One of two blades on a quadcopter rotor that turns anticlockwise seen from above. It folds for packing and swings back when it strikes something.

- Pivot: 2.0 mm pin, 5 mm from the rotor axis. The root lies in a 2.2 mm gap between two plates.
- The hub has a centre post of 3.6 mm diameter. The blade must swing at least 80° either way from straight out.
- Rotor diameter: at most 110 mm.
- Lift per blade: 0.12 N in hover at 7,200 rpm, up to 0.23 N.
- It must be thrown straight by its own spin.
- Hits on walls, furniture and fingers are normal, so it should bend and not splinter.
- Four to an aircraft, 1.2 million a year.

Because it will hit things, the blade is polypropylene, injection moulded: light, and able to bend a long way without breaking.

The tip is 44.5 mm from the pin, which makes a 99 mm rotor. The outline tapers to 7.6 mm at the tip, with rounded corners. The middle thins from 1.4 mm near the pin to 0.9 mm at the tip, and the edges are about 0.7 mm.

The pitch is 70 mm a turn, or 8.4 m/s at 7,200 rpm. That exceeds the 3.6 m/s of air that hover draws through the disc, so the blade meets the air at a positive angle. Its slope is 12.7° at the tip and limited to 17.5° further in.

The root is flat, 2.0 mm thick and 6 mm wide, so it swings freely in the 2.2 mm gap. The hole is 2.2 mm, loose enough for spin to straighten the blade. The rounded end clears the centre post by 0.2 mm, and a small flat there keeps the gate's stub out of the way.

The model, in FreeCAD:

```python
"""Anticlockwise blade. The origin lies on the pin's axis, 5 mm from the rotor's, at half the root's thickness; +x runs to the tip and +z is up."""

import math
import FreeCAD as App
import Part
from FreeCAD import Vector

LEAD_IN = 0.3
GATE_FLAT = 0.4  # sinks a gate's stub below a face that fits or swings
PLAY = 0.1  # a side, between mouldings that run on each other
BLADE_PIVOT = 5
BLADE_PIN = 2
BLADE_ROOT_R, BLADE_ROOT_L, BLADE_ROOT_H, BLADE_TIP = 3, 8, 2, 44.5
LEADING_EDGE, TRAILING_EDGE = [(8.8, 9), (BLADE_TIP, 4.3)], [(5.2, -5.8), (BLADE_TIP, -3.3)]
BLADE_PITCH, BLADE_ANGLE_MOST = 70, 17.5  # advance a turn


def tan(degrees):
    return math.tan(math.radians(degrees))


def bore(d, mouth, floor, lead=LEAD_IN):
    """A straight seat or pilot hole with a lead-in at its mouth."""
    base, way = Vector(0, 0, mouth), Vector(0, 0, floor - mouth)
    hole = Part.makeCylinder(d / 2, abs(floor - mouth), base, way)
    return hole.fuse(Part.makeCone(d / 2 + lead, d / 2, lead, base, way)).removeSplitter()


def blade_section(x):
    """Trailing edge, middle and leading edge of the camber line at x, as (y, z), and the thickness there."""
    tail, nose = (a[1] + (b[1] - a[1]) * (x - a[0]) / (b[0] - a[0]) + out for (a, b), out in ((TRAILING_EDGE, -1), (LEADING_EDGE, 1)))
    blend = min(max((x - 3) / 9, 0), 1)
    blend = blend * blend * (3 - 2 * blend)  # the root stays flat where it swings between hub and cap
    slope = blend * min(BLADE_PITCH / (2 * math.pi * (max(x, 0) + BLADE_PIVOT)), tan(BLADE_ANGLE_MOST))
    camber, middle = 0.05 * (nose - tail) * blend, (nose + tail) / 2
    line = [(y, (y - BLADE_ROOT_R) * slope + camber * (rise - 0.7)) for y, rise in ((tail, 0), (middle, 1), (nose, 0))]
    return line, 1.4 - 0.5 * x / BLADE_TIP


BLADE_STATIONS = range(-9, 56, 4)


def make_plan():
    """The blade's outline seen from above, as a tall prism."""
    corners = [(0, -BLADE_ROOT_R + 0.1), *TRAILING_EDGE, *LEADING_EDGE[::-1], (0, BLADE_ROOT_R - 0.1)]
    points = [Vector(x, y, -6) for x, y in corners]
    plan = Part.Face(Part.makePolygon(points + points[:1])).extrude(Vector(0, 0, 12))
    # only the upright edges have their centres at z = 0
    for radius, low, high in ((7, 1, 20), (1.8, BLADE_TIP - 0.1, BLADE_TIP + 0.1)):
        edges = [e for e in plan.Edges if abs(e.CenterOfMass.z) < 0.001 and low < e.CenterOfMass.x < high]
        plan = plan.makeFillet(radius, edges)
    return plan


def make_root():
    """The round-ended plate that swings about the pin."""
    r, end, z = BLADE_ROOT_R, BLADE_ROOT_L - BLADE_ROOT_R, -BLADE_ROOT_H / 2
    outline = Part.Wire([
        Part.LineSegment(Vector(0, -r, z), Vector(end, -r, z)).toShape(),
        Part.Arc(Vector(end, -r, z), Vector(end + r, 0, z), Vector(end, r, z)).toShape(),
        Part.LineSegment(Vector(end, r, z), Vector(0, r, z)).toShape(),
        Part.Arc(Vector(0, r, z), Vector(-r, 0, z), Vector(0, -r, z)).toShape(),
    ])
    return Part.Face(outline).extrude(Vector(0, 0, BLADE_ROOT_H))


def make_anticlockwise_blade():
    sections = []
    for x in BLADE_STATIONS:
        line, thick = blade_section(x)
        top, bottom = ([Vector(x, y, z + way * t / 2) for (y, z), t in zip(line, (0.6, thick, 0.6))] for way in (1, -1))
        sections.append(Part.Wire([
            Part.Arc(*top).toShape(),
            Part.LineSegment(top[2], bottom[2]).toShape(),
            Part.Arc(*bottom[::-1]).toShape(),
            Part.LineSegment(bottom[0], top[0]).toShape(),
        ]))
    blade = Part.makeLoft(sections, True, False, False, 8)
    blade = blade.common(make_plan())
    blade = blade.fuse(make_root()).removeSplitter()
    r = BLADE_ROOT_R
    blade = blade.cut(Part.makeBox(r, 2 * r, 2 * r, Vector(GATE_FLAT - 2 * r, -r, -r)))
    return blade.cut(bore(BLADE_PIN + 2 * PLAY, -BLADE_ROOT_H / 2, BLADE_ROOT_H / 2))


result = make_anticlockwise_blade()
Part.show(result)
```
